Background: at the upper end of a robot's arm, a round pocket holds the eight screws of the elbow joint and a grease plug. It needs a lid.

Requirements, measured from the pocket's centre and rim:
- The flat rim runs from Ø130 to Ø162 and has four M5 threads on Ø145, evenly spaced, 11 mm deep.
- Nothing in the pocket reaches the rim's level.
- A moving cable harness passes 15 mm above the rim; lid and screw heads must stay below it.
- Keep out spatter and dust. There is no pressure and no oil bath behind it.
- Fitters take it off to reach the plug, so it must survive repeated removal.
- 300 a year.

With nothing pressing on it and nothing standing out of the pocket, a flat disc is enough. It is laser-cut from 3 mm aluminium 5052-H32, stiff enough over the 130 mm opening not to be dented by a careless hand, and needs no bending or machining.

The disc is 160 mm across. It covers the rim to within 1 mm of its edge, so no lip sticks out to catch the harness, and 4.7 mm of metal is left outside each screw hole. The four holes are 5.5 mm, which lets the screws find their threads after many removals. With M5 cap heads on top the stack is 3 + 5 = 8 mm, a little over half of the room under the harness. Tumbling breaks the cut edges before painting.

The part in CadQuery (millimetres):

```python
"""Elbow cap."""

import cadquery as cq

CLEAR = {3: 3.4, 4: 4.5, 5: 5.5, 6: 6.6, 8: 9, 10: 11, 12: 13.5, 16: 18, 24: 26}
ARM = 880
HUBS = {"low": ((0, 0), -158, 170, 192), "high": ((0, ARM), -159, 130, 158)}  # place, outer face, pocket, cap
CAP_T = 3
at, face, pocket, cap = HUBS["high"]
pcd = (pocket + cap) / 2 + 1
d = cap + 2
t = CAP_T
screw = 5

plate = (
    cq.Workplane("XY")
    .circle(d / 2)
    .polarArray(pcd / 2, 45, 360, 4)
    .circle(CLEAR[screw] / 2)
    .extrude(t)
)

result = plate
```
